All cables and air enter the robot through this plate on the back of its base. Coordinates: x from the base's centreline, seen from behind, and height above the floor.

The base has a window from x = -46 to 46 and height 22 to 122, with M4 threads at x = ±52, heights 22, 68 and 126. A gasket lies between.

Outside:
- main socket at (0, 97): cut-out 82 × 35, M4 screws at ±51.5 and ±16 from its centre
- user socket M16 × 1.5 at (28, 60)
- air unions M10 × 1 at (14, 34) and (33, 34)

Inside:
- battery at (-19, 69), two M3 set 42 apart
- circuit board at (-20, 42), two M3 set 37 apart
- M4 earth screw at (40, 47)

The plate must stay tight to IP67 and take the pull of plugging by hand. 3,000 a year.

A flat plate with one large cut-out suits laser cutting. The holes are then drilled and tapped in a jig. 6061-T6 takes threads well and resists coolant under paint; the screw seats are masked.

- The outline is 114 × 120 mm, which covers the window and leaves a rim for gasket and screws.
- The plate is 10 mm thick because of its blind threads. Socket, earth, battery and board screws must not open a path for water. The deepest M4 hole is drilled 7.7 mm, which leaves 1.3 mm under the drill's point. In an 8 mm plate the point would break through.
- The user socket and air unions screw straight into through threads, so they need no nuts inside.
- Six plain 4.5 mm holes take the screws to the base.

The part in CadQuery (millimetres):

```python
"""Connector plate."""

import cadquery as cq

METRIC = {3: (0.5, 3.4), 4: (0.7, 4.5)}  # pitch, clear


def grid(xs, ys):
    return [(x, y) for x in xs for y in ys]


def moved(spots, by):
    return [(x + by[0], y + by[1]) for x, y in spots]


PANEL_SCREWS = grid((-52, 52), (22, 68, 126))
PANEL_SIZE, PANEL_AT, PANEL_T = (114, 120), (0, 72), 10
PANEL_EARTH = (40, 47)


def seen(spots):
    """Turns y over, as the plane of the plate's inside does."""
    return [(x, -y) for x, y in spots]


def tapped(part, plane, spots, m, depth):
    """Blind threads, each with its core drilled two pitches deeper."""
    pitch = METRIC[m][0]
    return (
        part.copyWorkplane(cq.Workplane(plane))
        .pushPoints(spots)
        .cboreHole(m - pitch, m, depth, depth + 2 * pitch)
    )


SOCKET_AT, SOCKET_CUTOUT, SOCKET_SCREWS = (0, 97), (82, 35), grid((-51.5, 51.5), (-16, 16))  # size 16B bulkhead housing
PANEL_USER, PANEL_AIR = (28, 60), [(14, 34), (33, 34)]
BATTERY_AT, BATTERY_SCREWS = (-19, 69), [(-21, 0), (21, 0)]
BOARD_AT = (-20, 42)
BOARD_SCREWS = [(-18.5, 0), (18.5, 0)]
PLATE_OUT = cq.Plane(origin=(0, 0, PANEL_T), xDir=(1, 0, 0), normal=(0, 0, 1))
PLATE_IN = cq.Plane(origin=(0, 0, 0), xDir=(1, 0, 0), normal=(0, 0, -1))

window = (
    cq.Workplane("XY")
    .center(*SOCKET_AT)
    .rect(*SOCKET_CUTOUT)
    .extrude(PANEL_T)
    .edges("|Z")
    .fillet(2)
)

plate = (
    cq.Workplane("XY")
    .center(*PANEL_AT)
    .rect(*PANEL_SIZE)
    .extrude(PANEL_T)
    .edges("|Z")
    .fillet(5)
    .cut(window)
)

# screw holes, user socket and air unions
plate = plate.copyWorkplane(cq.Workplane(PLATE_OUT)).pushPoints(PANEL_SCREWS).hole(METRIC[4][1])
plate = plate.copyWorkplane(cq.Workplane(PLATE_OUT)).pushPoints([PANEL_USER]).hole(16)
plate = plate.copyWorkplane(cq.Workplane(PLATE_OUT)).pushPoints(PANEL_AIR).hole(10)

# blind socket threads
plate = tapped(plate, PLATE_OUT, moved(SOCKET_SCREWS, SOCKET_AT), 4, 6.2)
# blind earth thread
plate = tapped(plate, PLATE_IN, seen([PANEL_EARTH]), 4, 6.3)
# blind board and battery threads
plate = tapped(plate, PLATE_IN, seen(moved(BATTERY_SCREWS, BATTERY_AT) + moved(BOARD_SCREWS, BOARD_AT)), 3, 6)

result = plate
```
